Inside a hand hoist's handle, this piece decides whether pumping drives a gear one way, the other way or not at all. Take the selector shaft as datum; the gear's axis is 41.5 mm away.

- The selector shaft turns it by a hexagon 8.8 mm across flats.
- Gear: 16 teeth, tip radius 27 mm, root radius 23.7 mm, gaps 7 mm wide, teeth 7 mm thick along the axis.
- The handle's walls are 10 mm apart.
- On the side away from the gear, a sprung plunger with a 2 mm nose radius presses toward the shaft with about 17 N. Its nose is 10.5 mm from the shaft in neutral and can move back 2 mm. It must hold neutral and push the piece into either driving position.
- On the return stroke the piece must ride over the teeth.
- Driving force: 250 N at 238 mm on the handle makes 2.35 kN at the gear's teeth.
- Greased; 20,000 a year.

Every job here can be done by one flat outline: two driving teeth, a hexagon and a shaped tail. Such an outline, the same all along its axis, suits pressing and sintering, which forms it without cutting. Sintered steel hardened to 52 HRC stands the rubbing.

The piece is 9.4 mm thick, so it has 0.6 mm between the walls and covers the gear's full 7 mm. The bore is 9 mm across flats. The selector shaft turns freely, so the gear's push on the driving tooth has to point at the shaft's axis. That line passes about 19.3 mm from the gear's axis, so the hexagon carries more than the 2.35 kN at the teeth: 250 x 238 / 19.3 = 3,080 N. This bears on it with 3,080 / (8.8 x 9.4) = 37 MPa.

The two teeth spread to about 18 mm either side of the centre line. In neutral both stand more than 5 mm outside the gear's tips; a turn of 25.9° brings one of them into a gap.

The tail has a shallow notch between two crests, where the plunger rests in neutral. Beyond each crest a flank slopes away, so the plunger keeps pushing the chosen tooth in, yet gives way as it rides over the gear on the return.

The part in FreeCAD (millimetres):

```python
"""Selector pawl."""

import math

import FreeCAD as App
import Part
from FreeCAD import Vector

LEVER_H = 14
LEVER_T = 2
SELECTOR_HEX = 9
SELECTOR_PAWL = [(-8.5, 0, 8), (-10.2, 12.3, 3), (-13.1, 15.9, 1), (-13.1, 18.1, 1.2), (-9.0, 17.7, 1.2), (4, 7.8, 6), (9.8, 3.1, 9), (11, 1.55, 0.5), (10.3, 0, 1.5)]


def both_sides(corners):
    """Corners and their mirror images, in one round."""
    return [*corners, *[(x, -y, r) for x, y, r in corners[::-1] if y]]


def outline(corners):
    """A closed profile from corners (x, y, radius)."""
    points = [Vector(x, y, 0) for x, y, _ in corners]
    arcs = []
    for i, (_, _, r) in enumerate(corners):
        corner = points[i]
        back = (points[i - 1] - corner).normalize()
        ahead = (points[(i + 1) % len(points)] - corner).normalize()
        half = back.getAngle(ahead) / 2
        setback = r / math.tan(half)
        middle = corner + (back + ahead).normalize() * (r / math.sin(half) - r)
        arcs.append((corner + back * setback, middle, corner + ahead * setback))

    last = arcs[-1][2]
    edges = []
    for start, middle, end in arcs:
        edges.append(Part.LineSegment(last, start).toShape())
        edges.append(Part.Arc(start, middle, end).toShape())
        last = end
    return Part.Wire(edges)


def plate(corners, t):
    """A flat blank."""
    return Part.Face(outline(corners)).extrude(Vector(0, 0, t))


def hexagon(flats, z0, z1):
    radius = flats / math.cos(math.pi / 6) / 2
    points = [
        Vector(radius * math.cos(i * math.pi / 3), radius * math.sin(i * math.pi / 3), z0)
        for i in range(6)
    ]
    return Part.Face(Part.makePolygon(points + points[:1])).extrude(Vector(0, 0, z1 - z0))


LEVER_GAP = LEVER_H - 2 * LEVER_T
SELECTOR_PAWL_T = LEVER_GAP - 0.6

result = plate(both_sides(SELECTOR_PAWL), SELECTOR_PAWL_T).cut(hexagon(SELECTOR_HEX, 0, LEVER_GAP))
Part.show(result)
```
